Three LR44 cells, stacked on their sides in a toy, need a contact at each end.

Datum: the ceiling of a pocket at the stack's end, depths measured downward.
- The pocket is 4.6 mm wide. Its back wall leans 1° away from the cells going down.
- With the tallest cells, the end face stands 2.0 mm from the back wall at 6.8 mm depth. Cells vary from 5.0 to 5.4 mm in height.
- The cells' axis is 2.2 mm deep. The minus cap is 8.8 mm across.
- Cells slide in from below, past the contact. A door closes the pocket 8.0 mm down.
- The ceiling is 1.8 mm thick, with a slot along the back wall: 3.0 x 0.6 mm, and a groove for the contact's edges, which narrows upward from 0.18 x 4.01 to 0.12 x 3.95 mm.
- Above it, a 0.4 mm lead is soldered on.
- Up to 200 mA; contact force 0.5 to 2 N. 200,000 a year.

A cell pushed up from below would catch a free spring end, so the contact is a hairpin with its bend toward the door. The cell meets only a ramp.

It is one strip of 301 spring steel, 0.15 x 3.8 mm, blanked, formed and nickel plated for contact and solder. The 11.2 mm tag lies along the back wall. The bend has a 0.6 mm inner radius, and a 4.5 mm leaf rises to touch the cell near its axis. Above that the tip turns away.

Unloaded, the leaf stands 12° further out. I estimate 1.7 N on the tallest cells and 0.7 on the shortest, to be tested. With a 5.2 mm lever, 1.7 N gives about 8.8 / 0.01425 = 620 MPa, which hard 301 bears.

The tag pushes up through the slot until two 0.3 mm shoulders meet the ceiling. Barbs of 0.15 mm a side bite in the groove. Above, 2.6 mm of tag stands free, with a 1.0 mm hole for the lead.

The part in build123d (millimetres):

```python
"""Cell contact. Lies against the back of its pocket: origin on that wall where the bend starts, x out from the cells, y down."""

from build123d import *

POCKET_Z = 10.6
CONTACT_T, CONTACT_W, CONTACT_R, CONTACT_Z = 0.15, 3.8, 0.6, 3.8  # a hairpin with its bend toward the door, so that a cell meets only a ramp
CONTACT_PATH = [(11.2, 91), (0.2, 86), (4.5, 35), (1.2, 0)]  # tag, bend, leaf, lead-out: straight length and the bend after it
CONTACT_BARB, CONTACT_BARB_AT, CONTACT_BARB_L, CONTACT_EYE_D, CONTACT_EYE_AT = 0.15, 3.9, 1.2, 1.0, 1.55  # from the tag's end
CONTACT_STOP, CONTACT_STOP_AT = 0.3, CONTACT_Z + CONTACT_PATH[0][0] - POCKET_Z  # two shoulders stop it on the pocket's roof


def contact_tag():
    """The middle plane of the contact's tag: origin at its end, y along the strip."""
    tag, first = CONTACT_PATH[0]
    heading = Vector(-1, 0).rotate(Axis.Z, -first)
    corner = Vector(-CONTACT_R - CONTACT_T, 0) + heading.rotate(Axis.Z, -90) * (CONTACT_R + CONTACT_T / 2)
    return Plane(corner - heading * tag, x_dir=(0, 0, 1), z_dir=heading.rotate(Axis.Z, 90))


tag_plane = contact_tag()
end, heading = tag_plane.origin, tag_plane.y_dir
with BuildPart() as contact:
    with BuildLine() as middle:
        at = end
        for length, bend in CONTACT_PATH:
            at = Line(at, at + heading * length) @ 1
            if bend:
                at = JernArc(at, heading, CONTACT_R + CONTACT_T / 2, bend) @ 1
                heading = heading.rotate(Axis.Z, bend)
    with BuildSketch(Plane(end, x_dir=(0, 0, 1), z_dir=tag_plane.y_dir)):
        Rectangle(CONTACT_W, CONTACT_T)
    sweep(path=middle.wire())
    with BuildSketch(tag_plane):
        with Locations((0, CONTACT_BARB_AT)):
            Polygon((-CONTACT_W / 2, -CONTACT_BARB_L), (CONTACT_W / 2, -CONTACT_BARB_L), (CONTACT_W / 2 + CONTACT_BARB, 0), (-CONTACT_W / 2 - CONTACT_BARB, 0), align=None)
        with Locations((0, CONTACT_STOP_AT)):
            Rectangle(CONTACT_W + 2 * CONTACT_STOP, CONTACT_BARB_L, align=(Align.CENTER, Align.MIN))
    extrude(amount=CONTACT_T / 2, both=True)
    with Locations(tag_plane * Pos(0, CONTACT_EYE_AT)):
        Cylinder(CONTACT_EYE_D / 2, 2 * CONTACT_T, mode=Mode.SUBTRACT)

result = contact.part
```
